This is the bumper of a 107 kg wheeled robot; it also guides the robot onto its charging post. Positions are ahead of the robot's middle, out to each side, and above the floor.

A plastic bracket on the nose, 180 wide, has its front face 387 ahead, from 64 to 85 high. Each of its side faces has two M4 inserts: 382 ahead and 70 high, 372 ahead and 77 high. Two charging contacts, 15 across, stand 6 proud of its front, 58 out and 75 high. They must stay open to the front, and the guide has to fit between them. A steel stiffening plate, 4 thick and 179.6 wide, will be welded behind the bumper. Its top is 57 high and its front edge 400 ahead; it takes pushes back into the chassis.

Driving against a low wall, the wheels push with up to 840 N. Door sills are 20 high. Quantity: 50 a year.

I bend one blank of 3 mm S235 into a U, 187 mm wide outside and 181 inside, to go over the bracket and be welded to the stiffening plate. A U of 186 mm does not slip on: it is 180 mm wide inside, the same as the bracket, and some 0.1 mm of powder on each cheek makes it 0.2 mm too tight. The millimetre more leaves 0.4 mm a side, to be filled with shims at the screws, since the welded cheeks are too stiff to be drawn in. The stiffening plate lies 0.7 mm from each cheek, a gap that the weld bridges.

The front face runs from 28 to 66 mm above the floor. The lower edge clears a 20 mm sill, and the upper one stays 1.5 mm under the charging contacts. Against a wall, the worst place for the push is the lower edge, 25 mm below the stiffener: 840 N x 25 mm over a section of 187 x 3 mm gives 75 MPa, a third of yield. A narrow post, or a knock at full speed, is a matter for a test.

The cheeks are low at the front and rise toward the back to reach the four M4 screws. Between the contacts a tongue, 56 mm wide at its root and 40 at its tip, leans back over the bracket's face to lead the robot onto the post. Powder coating follows the welding.

CAD program (OpenSCAD, mm):

```openscad
// Front bar. The origin is on the floor under the robot's middle; the front is -x, and z is up.

$fn = 96;
eps = 0.1;

clear_4 = 4.5;  // clearance hole of an M4 screw

// 181 wide inside: the bracket's 180, with room for powder and shims
bar_x = -403;
bar_w = 187;
bar_z0 = 28;
bar_z1 = 66;
bar_t = 3;
bar_depth = 20;
bar_tab = 56;
bar_tab_top = 40;
bar_screws = [[-382, 70], [-372, 77]];  // x, z

bracket_x = -387;
bracket_z0 = 64;
bracket_z1 = 85;

back = bar_screws[1].x + 6;
x = bar_x + bar_t / 2;
y = (bar_w - bar_t) / 2;
top = bracket_z1 - 1;

function heading(a, b) = atan2(b.y - a.y, b.x - a.x);
function left(h) = [-sin(h), cos(h)];

// Section of a strip of sheet along a middle line, bent to an inside radius of one thickness.
module bent(points, t) {
    r = 1.5 * t;  // radius of the middle line
    steps = $fn / 4;
    n = len(points) - 1;
    h = [for (k = [0:n - 1]) heading(points[k], points[k + 1])];
    // points of the middle line, each with its normal
    line = [
        [points[0], left(h[0])],
        for (k = [1:n - 1])
            let (
                a = left(h[k - 1]),
                b = left(h[k]),
                turn = h[k] - h[k - 1],
                side = sign(turn),
                centre = points[k] + side * r * (a + b) / (1 + a * b)
            )
            for (i = [0:steps])
                let (m = left(h[k - 1] + turn * i / steps))
                [centre - side * r * m, m],
        [points[n], left(h[n - 1])]
    ];
    polygon(concat(
        [for (q = line) q[0] - q[1] * t / 2],
        [for (i = [len(line) - 1:-1:0]) line[i][0] + line[i][1] * t / 2]
    ));
}

module bar() {
    intersection() {
        translate([0, 0, bar_z0])
            linear_extrude(top - bar_z0)
                bent([[back, -y], [x, -y], [x, y], [back, y]], bar_t);
        // the cheeks rise to the bracket
        rotate([90, 0, 0])
            linear_extrude(2 * bar_w, center = true)
                polygon([
                    [bar_x, bar_z0],
                    [bar_x + bar_depth, bar_z0],
                    [bar_x + bar_depth, bracket_z0 - 2],
                    [back, bracket_z0 + 4],
                    [back, top],
                    [bar_x + bar_depth + 8, top],
                    [bar_x + 2 * bar_t, bar_z1],
                    [bar_x, bar_z1]
                ]);
    }
}

// the tongue that leads the robot onto its charging post
module tongue() {
    root = [x, bar_z1 + 3];  // x, z
    tip = [bracket_x - 2, top + 2];
    run = norm(tip - root) - 3;  // length of the taper
    lean = (bar_tab - bar_tab_top) / 2 / run;

    difference() {
        rotate([90, 0, 0])
            linear_extrude(bar_tab, center = true)
                bent([[x, bar_z1 - 5], root, tip], bar_t);
        translate([tip.x, 0, tip.y])
            rotate([0, -heading(root, tip), 0])
                linear_extrude(2 * bar_t, center = true)
                    for (side = [-1, 1])
                        polygon([
                            [eps, side * (bar_tab_top / 2 - eps * lean)],
                            [eps, side * (bar_tab / 2 + eps * lean)],
                            [-run - eps, side * (bar_tab / 2 + eps * lean)]
                        ]);
    }
}

difference() {
    union() {
        bar();
        tongue();
    }
    for (screw = bar_screws)
        translate([screw.x, 0, screw.y])
            rotate([90, 0, 0])
                cylinder(d = clear_4, h = bar_w + 2 * eps, center = true);
}
```
